Fixed shaft of a powered wheel, 10,000 a year. Positions in mm from the tyre's middle, plus toward the closed end.

- Clamp: 14 round, flats 12 apart, -61.5 to -36.5.
- Lip seal for 14: -26.2 to -21.2. Wet outside it.
- Bearings 15 × 32 × 9: one at -18.5 to -9.5, held both ways; one at 22 to 31, free to slide against a spring 2.7 high.
- Stator hub, bore 18: -6 to 5, fitted from the clamp end, with a 5 × 5 × 10 key.
- Lead, 7 across, enters at the clamp end, with a 9 mm boot and potting, together 15 deep. Wires leave sideways through a lined 12 × 8 slot centred at 12.2.
- Sensor holder at tip 31: seat 10 across, 11.5 deep; hooks catch in an 11 mm groove from 20.8 to 22.3; a 3 mm notch clocks it.

Loads: 981 N at 0, 500 N sideways at radius 70, torque 8 N m.

The worst section is at -36.5, where the flats begin. There 981 N × 36.5 mm plus 500 N × 70 mm makes 71 N m. With a 7.5 mm bore the modulus is about 222 mm³, so the stress is 320 MPa. Toughened 42CrMo4 yields near 750.

The piece is round and stepped, so it is turned from bar and drilled from both ends; the flats, keyway and port are milled. The seal track is hardened and ground, and the outside is nickel plated against water.

A 21 mm collar from 5 to 19.3 does three jobs: it stops the hub, backs the spring, and leaves metal round the wire port. Hub, locating bearing and seal fit from the clamp end, so diameters fall that way: 18, 15, 14. Circlip grooves lie just on the clamp side of the hub and of the locating bearing.

That bearing's journal is 15.002 mm, a light press. The sliding one is 14.99 mm.

The model, in FreeCAD:

```python
"""Axle."""

import FreeCAD as App
import Part
from FreeCAD import Vector

LEAD_IN = 0.5
JOURNAL_R = 7.5
BEARING_W = 9
INBOARD_Z, OUTBOARD_Z = -18.5, 22             # each bearing's inboard face
LOCATED_Z, POCKET_Z = INBOARD_Z + BEARING_W, OUTBOARD_Z + BEARING_W
TIGHT_R, SLIDING_R = JOURNAL_R + 0.001, JOURNAL_R - 0.005  # 15 j5 and 15 g6: the inner rings stand still under the load
CLIP_GROOVE_R = 7.15
CLIP_GROOVE_W = 1.1
WAVE_H = 2.7
TRACK_TO = -22                                # the axle is hardened and ground here
AXLE_R, FLATS, FLAT_Z, FLAT_ROOT = 7, 12, -36.5, 0.5
AXLE_END_Z = -61.5                            # 35 out of the cover, for a saddle clamp
BORE_R, AXLE_TIP_Z = 3.75, POCKET_Z
COLLAR_R, HUB_FROM, HUB_TO, SEAT_R = 10.5, -6, 5, 9
COLLAR_TO = OUTBOARD_Z - WAVE_H
HUB_PRESS = 0.01                              # the fit centres the hub; key, collar and circlip hold it
HUB_GROOVE_R = 8.5
HUB_GROOVE_W = 1.3
KEY_W = 5
KEY_L = 10
KEY_DEPTH = 3
KEY_Z = (HUB_FROM + HUB_TO) / 2
PORT_W, PORT_L, PORT_Z, PORT_FLOOR = 8, 12, 12.2, 1   # the wires leave the bore through the collar
BOOT_SEAT_R, BOOT_SEAT_Z = 4.5, AXLE_END_Z + 15       # takes the potting and the boot
HOLDER_SEAT_R, HOLDER_SEAT_Z = 5, 19.5
CATCH_R, CATCH_Z, CATCH_W = 5.5, 22.3, 1.5    # groove for the encoder holder's hooks
NOTCH_D, NOTCH_Z = 3, AXLE_TIP_Z + 0.2        # clocks the encoder holder


def outline(points):
    """A closed outline through (u, v) on the XZ plane; u is the radius."""
    corners = [Vector(u, 0, v) for u, v in points]
    return Part.Face(Part.makePolygon(corners + corners[:1]))


def axle_ends():
    """The axle's outside from each end to the collar."""
    seat = SEAT_R + HUB_PRESS
    return ([(AXLE_R - LEAD_IN, AXLE_END_Z), (AXLE_R, AXLE_END_Z + LEAD_IN), (AXLE_R, TRACK_TO), (TIGHT_R, TRACK_TO + 2 * LEAD_IN), (TIGHT_R, LOCATED_Z),
             (seat - 0.3, LOCATED_Z), (seat, LOCATED_Z + LEAD_IN), (seat, HUB_TO), (COLLAR_R, HUB_TO)],
            [(SLIDING_R - LEAD_IN, AXLE_TIP_Z), (SLIDING_R, AXLE_TIP_Z - LEAD_IN), (SLIDING_R, COLLAR_TO), (COLLAR_R, COLLAR_TO)])


def slot(x, z, length, width, depth):
    """A slot along Z, centred on (x, 0, z) and extruded by depth along X."""
    r, h = width / 2, (length - width) / 2
    wire = Part.Wire([
        Part.LineSegment(Vector(x, r, z - h), Vector(x, r, z + h)).toShape(),
        Part.Arc(Vector(x, r, z + h), Vector(x, 0, z + h + r), Vector(x, -r, z + h)).toShape(),
        Part.LineSegment(Vector(x, -r, z + h), Vector(x, -r, z - h)).toShape(),
        Part.Arc(Vector(x, -r, z - h), Vector(x, 0, z - h - r), Vector(x, r, z - h)).toShape(),
    ])
    return Part.Face(wire).extrude(Vector(depth, 0, 0))


AXLE_GROOVES = [(INBOARD_Z, CLIP_GROOVE_R, CLIP_GROOVE_W), (HUB_FROM, HUB_GROOVE_R, HUB_GROOVE_W)]  # each lies inboard of its z


def make_axle():
    long_end, short_end = axle_ends()
    axle = outline([
        *long_end, *reversed(short_end), (HOLDER_SEAT_R + 0.3, AXLE_TIP_Z), (HOLDER_SEAT_R, AXLE_TIP_Z - 0.3),
        (HOLDER_SEAT_R, HOLDER_SEAT_Z), (BORE_R, HOLDER_SEAT_Z), (BORE_R, BOOT_SEAT_Z),
        (BOOT_SEAT_R, BOOT_SEAT_Z), (BOOT_SEAT_R, AXLE_END_Z + 0.3), (BOOT_SEAT_R + 0.3, AXLE_END_Z),
    ]).revolve(Vector(0, 0, 0), Vector(0, 0, 1), 360)
    # Grooves for both circlips, and for the hooks inside the tip
    for z, floor_r, width in AXLE_GROOVES:
        base = Vector(0, 0, z - width)
        axle = axle.cut(Part.makeCylinder(COLLAR_R, width, base).cut(Part.makeCylinder(floor_r, width, base)))
    axle = axle.cut(Part.makeCylinder(CATCH_R, CATCH_W, Vector(0, 0, CATCH_Z - CATCH_W)))
    # Two flats for the chassis clamp, each ending in a radius
    flat_l = FLAT_Z - AXLE_END_Z + 2
    for side in (1, -1):
        flat = Part.makeBox(4, 2 * AXLE_R, flat_l, Vector(side * (FLATS / 2 + 2) - 2, -AXLE_R, FLAT_Z - flat_l))
        axle = axle.cut(flat.makeFillet(FLAT_ROOT, [e for e in flat.Edges if e.BoundBox.YLength > AXLE_R]))
    # Keyway and the holder's notch on one side, the wire port on the other
    axle = axle.cut(slot(SEAT_R - KEY_DEPTH, KEY_Z, KEY_L, KEY_W, KEY_W))
    axle = axle.cut(Part.makeCylinder(NOTCH_D / 2, JOURNAL_R, Vector(0, 0, NOTCH_Z), Vector(1, 0, 0)))
    axle = axle.cut(slot(-PORT_FLOOR, PORT_Z, PORT_L, PORT_W, -COLLAR_R))
    return axle.removeSplitter()


result = make_axle()
Part.show(result)
```
